The fork carries a tilting camera barrel on a sewer crawler, 300 a year, and is itself rolled endlessly inside a 150 mm circle; it holds dry gas under 10 m of water, and positions are millimetres from the tilt axis, z ahead and x sideways. The barrel is 62 wide, swings 95 degrees each way and sweeps back to z = −43, and its 12 mm trunnions run on each side in a lip seal (18 × 4.5) and a ball bearing (21 × 5) that ends at x = 43.5. A back plate with an 88 × 60 pilot closes the rear at z = −82, side covers close at x = ±48, the left side holds a worm drive on a face at x = 43.5 with its axis 17.8 above the tilt axis, the right side a 51 × 50 circuit board at the same x, and a 6 mm stop pin enters from the left at z = −15.5. An M8 fill valve at x = 20 and an M8 relief plug at x = −12 screw into the base room from above at z = −70, each with its own sealing ring. An angle sensor is screwed down beside the right bearing at z = 19, and a plastic pad on the front of each cheek with two M2 screws.

Both trunnions must line up and three rooms must stay dry, so the fork is one piece of 6061, milled from all six sides. Each bearing seat is bored together with its seal seat.

The cheeks stand 66 mm apart, 2 mm clear of the barrel on each side. The gap's root is at z = −55, 12 mm behind the barrel's sweep, with 6.2 mm corners. Between it and the base room a 3 mm wall remains: 0.5 × 0.1 MPa × 60² / 3² = 20 MPa at 10 m.

Each cheek is hollowed from outside down to a 5 mm wall. Bosses rise from that floor to x = 43.5 for the bearing, the drive and the board. The seal sits behind a lip 0.8 mm thick with a 13 mm hole, which holds back grit.

Ahead of the covers the cheeks widen to 58 mm a side and shield the covers' front edges. The corners are cut at 30 degrees, so the section turns within a radius of 64 mm.

The part in CadQuery (millimetres):

```python
"""Fork."""

import math
import cadquery as cq

PITCH = {2: 0.4, 2.5: 0.45, 3: 0.5, 4: 0.7, 5: 0.8, 6: 1, 8: 1.25, 12: 1.75}
LEAD_IN = 0.5
SLIDE = 0.01  # play of the ring whose load stands still, H7 or g6: it goes in by hand, so that no bearing is pressed through its balls
PIN_PRESS = 0.02  # taken off the hole of an m6 pin
SMALL_BEARING, TILT_SEAL, GRIT_LIP = (12, 21, 5), (12, 18, 4.5), 0.8  # 6801; a lip seal behind a lip of the fork, on a hardened track
HEAD_X, HEAD_H, HEAD_FLAT, CHEEK_X, SPLIT_X = 58, 40, 25.5, 33, 48
FORK_BACK = -82
FORK_ROOT = -55
COVER_END = 33
FORK_FRONT = 43
FORK_CHAMFER = 4
BASE_ROOM, BASE_FLOOR = (44, 30), -58
CHEEK_ROOM, CHEEK_FLOOR_X, CHEEK_PAD_X = (26.5, -76, 27), 38, 43.5
CHEEK_SCREWS = [(s * 34.5, z) for s in (-1, 1) for z in (-76.5, -24.5, 27.5)]
BACK_SCREWS = [(x, s * 35.5) for s in (-1, 1) for x in (-34, 0, 34)]
PAD_SCREWS = [(46.5, -14), (46.5, 14)]
HEAD_VALVE_X, HEAD_PLUG_X, PORT_Z = 20, -12, -70
HEAD_MODULE = 0.8
HEAD_TEETH = 32
HEAD_WORM_D = 10
HEAD_CENTRES = (HEAD_MODULE * HEAD_TEETH + HEAD_WORM_D) / 2
HEAD_FOOT = 3.5
HEAD_FOOT_SCREWS = [(-19, 13), (-26, 13)]
BLOCK_X = (11, 22.5)
BLOCK_R = 8
BLOCK_SCREWS, BLOCK_PINS, BLOCK_PIN = [(19, 15.8), (19, 23.2)], [(19, 11.3), (19, 27.7)], (2.5, 8)
TILT_WORM_X = CHEEK_PAD_X + HEAD_FOOT
HEAD_BOARD_HOLES = [(s * 17, z) for s in (-1, 1) for z in (-50, -24)]
READER_R = 19
TILT_STOP_R = 15.5
TILT_STOP_D = 6


def both(points):
    """A half outline on +x, followed by its mirror image."""
    return [*points, *[(-x, y) for x, y in reversed(points)]]


def frame(origin, x, z):
    return cq.Location(cq.Plane(origin, x, z))


def seats(face, at, spots):
    """Places on the face that looks along `face`; the spots give the other two coordinates, in x, y, z order."""
    i = "XYZ".index(face[1])
    normal = tuple(int(face[0] + "1") * (k == i) for k in range(3))
    return [frame((*s[:i], at, *s[i:]), (0, 1, 0) if i == 0 else (1, 0, 0), normal) for s in spots]


TILT_DRIVE = frame((TILT_WORM_X, HEAD_CENTRES, 0), (0, 0, 1), (1, 0, 0))


def block(xs, ys, zs):
    """A box between two coordinates on each axis."""
    spans = (xs, ys, zs)
    return cq.Workplane(origin=tuple(min(s) for s in spans)).box(*(abs(s[1] - s[0]) for s in spans), centered=False)


def sink(places, *points):
    """Round cutters at the places, from half their section as (radius, z)."""
    tool = cq.Workplane("XZ").polyline(points).close().revolve(360, (0, 0), (0, 1)).val()
    return cq.Workplane().newObject([tool.moved(p) for p in places])


def point_of(d):
    return d / 2 / math.tan(math.radians(70))


def drilled(places, d, depth):
    return sink(places, (0, 0), (d / 2, 0), (d / 2, -depth), (0, -depth - point_of(d)))


def tapped(places, m, depth):
    """A blind thread, with the tap drill running on below it."""
    pitch = PITCH[m]
    core, deep = m - pitch, depth + 1.5 * pitch + 0.2
    return sink(places, (0, 0), (m / 2, 0), (m / 2, -depth), (core / 2, -depth), (core / 2, -deep), (0, -deep - point_of(core)))


def bored(places, *steps, lead=0):
    """Flat-bottomed steps (diameter, depth), widest first, with a lead-in at the mouth."""
    points, top = [(0, 0)] + [(steps[0][0] / 2 + lead, 0)] * bool(lead), -lead
    for d, depth in steps:
        points += [(d / 2, top), (d / 2, -depth)]
        top = -depth
    return sink(places, *points, (0, top))


def head_section():
    """Across the head: the cheeks fall away at 30 degrees above and below."""
    edge = HEAD_X - (HEAD_H - HEAD_FLAT) * math.tan(math.radians(30))
    return both([(edge, -HEAD_H), (HEAD_X, -HEAD_FLAT), (HEAD_X, HEAD_FLAT), (edge, HEAD_H)])


def spots_of(drive, spots):
    """The (y, z) of spots given in the frame of a drive."""
    return [(drive * cq.Location((x, y, 0))).toTuple()[0][1:] for x, y in spots]


TILT_READER, TILT_BEARING_X, TILT_SEAL_X = (0, READER_R), CHEEK_PAD_X - SMALL_BEARING[2], CHEEK_X + GRIT_LIP


def pad_corner(edge):
    """Whether a panel runs into the round pad at this edge."""
    c = edge.Center()
    return abs(math.hypot(c.y, c.z) - 12.5) < 0.01 and abs(c.z) > 1 and abs(c.y) < 12


def make_pads(s, feet):
    xs = (s * CHEEK_FLOOR_X, s * CHEEK_PAD_X)
    floor = cq.Workplane("YZ", origin=(xs[0], 0, 0))
    pads = floor.circle(12.5).extrude(xs[1] - xs[0])
    if s > 0:
        panels = [
            ((-TILT_STOP_D, feet[0][0] + 4), (feet[1][1] - 3.5, 0)),
            ((-12.5, HEAD_CENTRES - BLOCK_R - 0.3), (0, BLOCK_X[1])),
        ]
    else:
        panels = [((-4, 4), (0, READER_R + 2.5))]
    for ys, zs in panels:
        pads = pads.union(block(xs, ys, zs).edges("|X").fillet(1))
    pads = pads.edges("|X").filter(pad_corner).fillet(2.1)
    if s < 0:
        pads = pads.union(floor.pushPoints(HEAD_BOARD_HOLES).circle(3).extrude(xs[1] - xs[0]))
    return pads


def make_fork():
    room_y, room_back, room_front = CHEEK_ROOM
    feet = spots_of(TILT_DRIVE, HEAD_FOOT_SCREWS)
    fork = (
        cq.Workplane("XY", origin=(0, 0, COVER_END))
        .polyline(head_section())
        .close()
        .extrude(FORK_FRONT - COVER_END)
        .faces(">Z")
        .edges()
        .chamfer(FORK_CHAMFER)
    )
    fork = fork.union(block((-SPLIT_X, SPLIT_X), (-HEAD_H, HEAD_H), (FORK_BACK, COVER_END)))
    fork = fork.cut(
        block((-CHEEK_X, CHEEK_X), (-HEAD_H, HEAD_H), (FORK_ROOT, FORK_FRONT)).edges("|Y and <Z").fillet(6.2)
    )  # round root
    fork = fork.cut(
        block((-BASE_ROOM[0], BASE_ROOM[0]), (-BASE_ROOM[1], BASE_ROOM[1]), (FORK_BACK, BASE_FLOOR)).edges("|Z").fillet(4.2)
    )
    for s, face in ((1, "+X"), (-1, "-X")):  # rooms in the cheeks: the tilt drive on the left, the board on the right
        room = block((s * CHEEK_FLOOR_X, s * SPLIT_X), (-room_y, room_y), (room_back, room_front)).edges("|X").fillet(6.5)
        fork = fork.cut(room).union(make_pads(s, feet))
        fork = fork.cut(
            bored(
                seats(face, s * CHEEK_PAD_X, [(0, 0)]),
                (SMALL_BEARING[1] + SLIDE, SMALL_BEARING[2]),
                (TILT_SEAL[0] + 1, CHEEK_PAD_X - CHEEK_X),
                lead=0.4,
            )
        )
        fork = fork.cut(bored(seats(face, s * TILT_BEARING_X, [(0, 0)]), (TILT_SEAL[1], TILT_BEARING_X - TILT_SEAL_X), lead=0.3))
        pad_spots = feet + spots_of(TILT_DRIVE, BLOCK_SCREWS) if s > 0 else [TILT_READER, *HEAD_BOARD_HOLES]
        fork = fork.cut(tapped(seats(face, s * CHEEK_PAD_X, pad_spots), 2.5, 6.8))
        fork = fork.cut(tapped(seats(face, s * SPLIT_X, CHEEK_SCREWS), 2.5, 6.8))
        fork = fork.cut(tapped(seats("+Z", FORK_FRONT, [(s * x, y) for x, y in PAD_SCREWS]), 2, 5.2))
    fork = fork.cut(
        drilled(seats("+X", CHEEK_PAD_X, spots_of(TILT_DRIVE, BLOCK_PINS)), BLOCK_PIN[0] - PIN_PRESS, BLOCK_PIN[1] / 2 + 1)
    )
    fork = fork.cut(bored(seats("+X", CHEEK_PAD_X, [(0, -TILT_STOP_R)]), (TILT_STOP_D, CHEEK_PAD_X - CHEEK_X), lead=LEAD_IN))
    fork = fork.cut(tapped(seats("-Z", FORK_BACK, BACK_SCREWS), 3, 7.8))
    fork = fork.cut(bored(seats("+Y", HEAD_H, [(HEAD_VALVE_X, PORT_Z), (HEAD_PLUG_X, PORT_Z)]), (8, HEAD_H - BASE_ROOM[1])))
    return fork


result = make_fork()
```
